A camera stands on a sheet-metal shelf of a survey boat's mast and is aimed by hand, by turning it about its mounting thread. This part goes between the two.

- Shelf: 2 mm thick, flat, with a 6.6 mm hole; the top of the hole is the datum.
- Camera: underside 43 x 36 mm, its long edges rounded at 5 mm, which leaves a flat of 43 x 26 mm, with one 1/4-20 UNC thread 8.5 mm deep, on the hole's axis.
- The underside must stand at least 10 mm above the shelf, so that water doesn't lie against it.
- A careless hand may push the camera sideways with 100 N, 18 mm above its underside.
- The camera must keep its aim once tightened.
- Outdoors, fresh water. Yearly need: 30.

One screw from below can hold everything, so I make a plain spacer and let a stock screw set its height. A 7/8 inch screw is 22.2 mm long. Through 2 mm of shelf and a 13 mm foot, 7.2 mm reach into the camera, 1.3 mm short of the thread's end.

The sideways push tips the foot about its edge: 100 N x 31 mm = 3.1 N m. A 30 mm base keeps the extra pull on the screw near 210 N, which is small for a 1/4 inch screw. The neck is only 20 mm across and stays well inside the camera's underside. A cone joins the two diameters.

The bore is 6.6 mm, clear of the screw, so tightening clamps both faces and friction holds the aim. It is all round, so it is turned and parted off from 6061-T6 bar.

The model, in OpenSCAD:

```openscad
// Camera foot.

$fn = 96;

CLEAR_M6 = 6.6;   // clearance hole by screw
CAMERA_FOOT = [30, 13];   // diameter, height

CAMERA_FOOT_PROFILE = [
    [CAMERA_FOOT[0], 0],
    [CAMERA_FOOT[0], 6],
    [20, 9],
    [20, CAMERA_FOOT[1] - 0.5],
    [19, CAMERA_FOOT[1]]
];

// The half section of a round piece from its [diameter, z] corners, outside and inside, z rising.
module half_section(outside, inside) {
    corners = concat(outside, [for (i = [len(inside) - 1 : -1 : 0]) inside[i]]);
    polygon([for (c = corners) [c[0] / 2, c[1]]]);
}

module foot() {
    rotate_extrude()
        half_section(CAMERA_FOOT_PROFILE, [[CLEAR_M6, 0], [CLEAR_M6, CAMERA_FOOT[1]]]);
}

foot();
```
